This part carries a laptop's whole keyboard from below: 106 keys on 113 scissor guides, plus a power button.

Heights are from its upper face. Each guide stands on two round bars of 1 mm, centred 0.55 mm up. One turns in place 5.34 mm from the guide's centre and has 6.2 mm free between its arms. The other, opposite, slides between 3.36 and 3.69 mm out and has 4.4 mm free. Both must be held down against a 0.6 N spring. A rubber dome 3.9 mm across passes through at each guide's centre and at the button, down to a contact board underneath.

The part hangs under a plastic frame by eight 1.5 mm pegs, in two rows 76 mm apart, at 160 and 55 mm left and 50 and 150 mm right of the middle. The frame's flat seat runs from 16.5 mm behind the rear row to 107.5 mm ahead of it, and 188 mm to each side. The frame has a window round each key, 0.3 mm larger on every side than the cap. The button is 35 mm behind the rear row and 61 mm right. Guide positions follow the key layout. Keep it light. 200,000 a year.

With 226 bars to hold down, separate clips are out of the question. The hooks are lanced from the sheet itself, so one progressive tool makes plate and hooks together.

The sheet is 0.5 mm aluminium 5052-H32, which takes the 45 degree bends. Before its holes it weighs about 60 g, where steel would weigh 175 g. Black paint covers it.

Each hook leaves 1.1 mm beneath it for the 1 mm bar. The one over the turning bar is 6 mm wide and fills the 6.2 mm between the arms, so it also locates the key sideways. The one over the sliding bar is 1.6 mm wide. The domes pass through 4 mm holes, and a tab reaches back to the button.

Each guide's dome hole and the opening of its narrow hook run together, over the hook's 1.6 mm width. Apart, they would leave only 0.41 mm of sheet between them. That is less than the sheet's own 0.5 mm, and the tool would bulge or tear it. The rest of the hole still locates the dome.

The four inner pegs have 1.7 mm round holes. The outer four stand in slots 2.5 mm long, because plastic and aluminium grow differently: 160 mm x 47 millionths x 40 K = 0.3 mm.

The part in FreeCAD (millimetres):

```python
"""Key plate. Two lanced hooks hold each scissor's feet

x runs forward, with the rear row of pegs at x = 76.5; y runs to the right from the middle; the upper face is at z = 0
"""

import math
import FreeCAD as App
import Part
from FreeCAD import Vector


def spot(x, y, turn=0):
    return App.Placement(Vector(x, y, 0), App.Rotation(Vector(0, 0, 1), turn))


PITCH, KEY, GAP, NARROW, FUNCTION = 19, 16, 3, 11, 14.5
KEYS_LEFT, PAD_LEFT, NUMBER_ROW = -178.5, 105.5, 86
PLATE_T = 0.5
UNDER = 3.7  # from the key plate to the underside of a cap
OUTER = 5.5
INNER = 3.6
OUTER_W = 7.8
ARM = 0.8
ARM_H = 1.1
RISE = (UNDER - ARM_H) / 2
OUTER_X, INNER_X = math.sqrt(OUTER**2 - RISE**2), math.sqrt(INNER**2 - RISE**2)
HOOK_W, HOOK_L, HOOK_H = 1.6, 3.2, 1.6
WIDE_HOOK = OUTER_W - 2 * ARM - 0.2  # fills the outer link's foot, and so locates the key sideways
HOOKS = [(spot(-OUTER_X - 1.9, 0), WIDE_HOOK),
         (spot(INNER_X + 2.25, 0, 180), HOOK_W)]  # their roots and widths
DOME_D, PEG_D, PEG_SLOT = 3.9, 1.5, 2.5
BUTTON = (41.5, 61)
CAPS = {"Letter key": (KEY, KEY, 0), "Narrow key": (KEY, NARROW, 0), "Function key": (FUNCTION, NARROW, 0),
        "Tab key": (KEY, 20.5, 0), "Caps key": (KEY, 25.25, 0), "Shift key": (KEY, 30.25, 8.5),
        "Long key": (KEY, KEY + PITCH, 10), "Space bar": (KEY, KEY + 2 * PITCH, 19), "Enter key": (20.75, KEY + PITCH, 10)}


def layout():
    """The Japanese layout with a number pad: (cap, x, y, turn) for each key."""
    keys, letter, narrow = [], ["Letter key"], ["Narrow key"]

    def row(line, y, caps, turn=180):
        for cap in caps:
            width = CAPS[cap][0 if turn == 90 else 1]
            keys.append((cap, NUMBER_ROW + line * PITCH, y + width / 2, turn))
            y += width + GAP
        return y

    right = row(0, KEYS_LEFT, narrow + 14 * letter)
    row(1, KEYS_LEFT, ["Tab key"] + 12 * letter)
    row(1.5, row(2, KEYS_LEFT, ["Caps key"] + 12 * letter), ["Enter key"], 90)
    row(3, KEYS_LEFT, ["Long key"] + 11 * letter + ["Shift key"])
    row(4, KEYS_LEFT, narrow + 4 * letter + ["Space bar"] + letter + 4 * narrow)
    low = (NARROW + KEY) / 2 + GAP
    row(3 + low / PITCH, right - 2 * PITCH, narrow, 90)
    row(3 + (low + NARROW + GAP) / PITCH, right - 3 * PITCH, 3 * narrow, 90)
    y, spare = KEYS_LEFT, (right - KEYS_LEFT - 15 * (FUNCTION + GAP)) / 4
    for count in (1, 4, 4, 4, 2):
        y = row(-low / PITCH, y, count * ["Function key"], 90) + spare
    row(-low / PITCH, PAD_LEFT, 4 * narrow, 90)
    for line, caps in enumerate((4 * letter, 3 * letter, 3 * letter, 3 * letter, ["Long key"] + letter)):
        row(line, PAD_LEFT, caps)
    for line in (1.5, 3.5):
        row(line, PAD_LEFT + 3 * PITCH, ["Long key"], 90)
    return keys


def scissor_places(cap):
    return [spot(0, y) for y in sorted({CAPS[cap][2], -CAPS[cap][2]})]


KEYS = layout()
SCISSORS = [spot(x, y, turn) * place for cap, x, y, turn in KEYS for place in scissor_places(cap)]
DOMES = SCISSORS + [spot(*BUTTON)]
PEGS = [(NUMBER_ROW + line * PITCH, y) for line in (-0.5, 3.5) for y in (-160, -55, 50, 150)]


def keyboard_outline(half):
    x, y = BUTTON
    return [(60, -half), (183, -half), (183, half), (60, half), (60, y + 8), (x - 8, y + 8), (x - 8, y - 8), (60, y - 8)]


def hook_places():
    return [(place * root, width) for place in SCISSORS for root, width in HOOKS]


def upright_edges(shape):
    return [edge for edge in shape.Edges if edge.BoundBox.ZLength > PLATE_T / 2]


def round_hole(diameter, place):
    hole = Part.makeCylinder(diameter / 2, PLATE_T, Vector(0, 0, -PLATE_T))
    hole.Placement = place
    return hole


def peg_slot(x, y):
    r = (PEG_D + 0.2) / 2
    s = PEG_SLOT / 2 - r
    z = -PLATE_T
    a, b = Vector(x + r, y + s, z), Vector(x - r, y + s, z)
    c, d = Vector(x - r, y - s, z), Vector(x + r, y - s, z)
    wire = Part.Wire([
        Part.Arc(a, Vector(x, y + s + r, z), b).toShape(),
        Part.LineSegment(b, c).toShape(),
        Part.Arc(c, Vector(x, y - s - r, z), d).toShape(),
        Part.LineSegment(d, a).toShape(),
    ])
    return Part.Face(wire).extrude(Vector(0, 0, PLATE_T))


def key_plate_blank():
    """The outer pegs stand in slots, for shrinkage and warmth"""
    points = [Vector(x, y, -PLATE_T) for x, y in keyboard_outline(181)]
    plate = Part.Face(Part.makePolygon(points + points[:1])).extrude(Vector(0, 0, PLATE_T))

    inner = [edge for edge in upright_edges(plate)
             if abs(edge.CenterOfMass.x - 60) < 1 and abs(edge.CenterOfMass.y - BUTTON[1]) < 9]
    plate = plate.makeFillet(1, inner)
    outer = [edge for edge in upright_edges(plate)
             if edge.CenterOfMass.x < 34 or abs(edge.CenterOfMass.y) > 180.9]
    plate = plate.makeFillet(2, outer)

    holes = [round_hole(DOME_D + 0.1, place) for place in DOMES]
    holes += [round_hole(PEG_D + 0.2, spot(x, y)) for x, y in PEGS if abs(y) < 100]
    holes += [peg_slot(x, y) for x, y in PEGS if abs(y) > 100]
    return plate.cut(holes)


t, h, k = PLATE_T, HOOK_H, PLATE_T / 2 * math.tan(math.pi / 8)
tip = HOOK_L - h * (math.sqrt(2) - 1)
profile = [(0, -t), (k, -t), (h + k, h - t), (tip, h - t), (tip, h), (h - k, h), (0, 0)]


def hook(width, place):
    points = [Vector(x, width / 2, z) for x, z in profile]
    solid = Part.Face(Part.makePolygon(points + points[:1])).extrude(Vector(0, -width, 0))
    solid.Placement = place
    return solid


def opening(width, place):
    """A narrow hook's opening runs on into the dome hole: the 0.41 of sheet between them would tear"""
    length = HOOK_L + 1 if width == HOOK_W else HOOK_L
    solid = Part.makeBox(length, width, t, Vector(0, -width / 2, -t))
    solid.Placement = place
    return solid


openings = [opening(width, place) for place, width in hook_places()]
hooks = [hook(width, place) for place, width in hook_places()]

result = key_plate_blank().cut(openings).multiFuse(hooks).removeSplitter()
Part.show(result)
```
